A small brushed motor drives a toy aircraft's propeller through one pair of gears. Needed: the small gear on the motor's shaft.

- Motor shaft: 1 mm plain steel, standing 4.6 mm out of the motor. Heights are from its free end.
- Wheel: 69 teeth, module 0.4, pressure angle 20 degrees, profile shift −0.4. Its axis is 15.62 mm away.
- The wheel's teeth lie between 0.8 and 2.6 mm and float 0.25 mm either way.
- The motor with this gear on it is put in through a 5.4 mm hole.
- Speed up to 34,500 rpm, torque up to 0.85 mN m.
- It runs dry and should be quiet.
- Four per aircraft, 200,000 a year, at the lowest cost.

The axis distance and the wheel leave room for 9 teeth. So few teeth would be cut thin at their roots, so the profile is shifted outward by 0.4 module, which matches the wheel's −0.4.

That shift makes the tips sharp: the land would be only 0.04 mm wide. Taking 0.04 mm off the tip radius widens it to 0.12 mm, which a mould can fill. The outside diameter is then 4.64 mm and passes the 5.4 mm hole.

Moulded nylon is cheap at this number and runs quietly without grease, if the flanks are true. As drawn they are not: the program makes each flank one arc, up to 0.014 mm off the involute, which adds noise. The mould must be cut to the true involute. The tooth force is 0.85 / 1.8 = 0.47 N. At the tip of a tooth 0.86 mm high and 0.61 mm thick, over the wheel's 1.8 mm, it gives under 4 MPa.

The length of 3.5 mm covers the wheel over its whole float. The 0.95 mm bore presses on the shaft, with 1 mm of wall under the teeth, and a cone at the motor's end leads the shaft in.

CAD program (CadQuery, mm):

```python
"""Pinion."""

from math import acos, cos, pi, radians, sin, tan
import cadquery as cq

LEAD_IN = 0.3
MODULE = 0.4
PINION_TEETH = 9
PROFILE_SHIFT = 0.4
BACKLASH = 0.04
PRESSURE_ANGLE = 20
PINION_L = 3.5
PINION_BORE = 0.95
PINION_TOPPING = 0.1


def gear_outline(teeth, shift, topping=0.0):
    """Teeth, one of them on +x; shift and topping in modules.
    Each flank is drawn as one arc, up to 0.014 mm proud of the involute near the tip and 0.01 mm short of it near the base circle: cut the mould to the true involute."""
    pitch = MODULE * teeth / 2
    base, tip, root = pitch * cos(radians(PRESSURE_ANGLE)), pitch + MODULE * (1 + shift - topping), pitch - MODULE * (1.25 - shift)
    involute = lambda angle: tan(angle) - angle
    thickness = MODULE * (pi / 2 + 2 * shift * tan(radians(PRESSURE_ANGLE))) - BACKLASH
    half = lambda r: thickness / (2 * pitch) + involute(radians(PRESSURE_ANGLE)) - involute(acos(min(base / r, 1)))
    radii = (root, (root + tip) / 2, tip)
    polar = lambda r, angle: (r * cos(angle), r * sin(angle))
    flank = lambda k, side: [polar(r, 2 * pi * k / teeth + side * half(r)) for r in radii]
    outline = cq.Workplane("XY").moveTo(*flank(0, -1)[0])
    for k in range(teeth):
        rising, falling = flank(k, -1), flank(k, 1)
        if k > 0:
            outline = outline.lineTo(*rising[0])
        outline = (
            outline.threePointArc(rising[1], rising[2])
            .lineTo(*falling[2])
            .threePointArc(falling[1], falling[0])
        )
    return outline.close()


def make_pinion():
    """It is pressed on until it is flush with the end of the motor's shaft."""
    return (
        gear_outline(PINION_TEETH, PROFILE_SHIFT, PINION_TOPPING)
        .extrude(PINION_L)
        .faces(">Z")
        .workplane(origin=(0, 0, PINION_L))
        .cskHole(PINION_BORE, PINION_BORE + 2 * LEAD_IN * tan(radians(30)), 60)
    )


result = make_pinion()
```
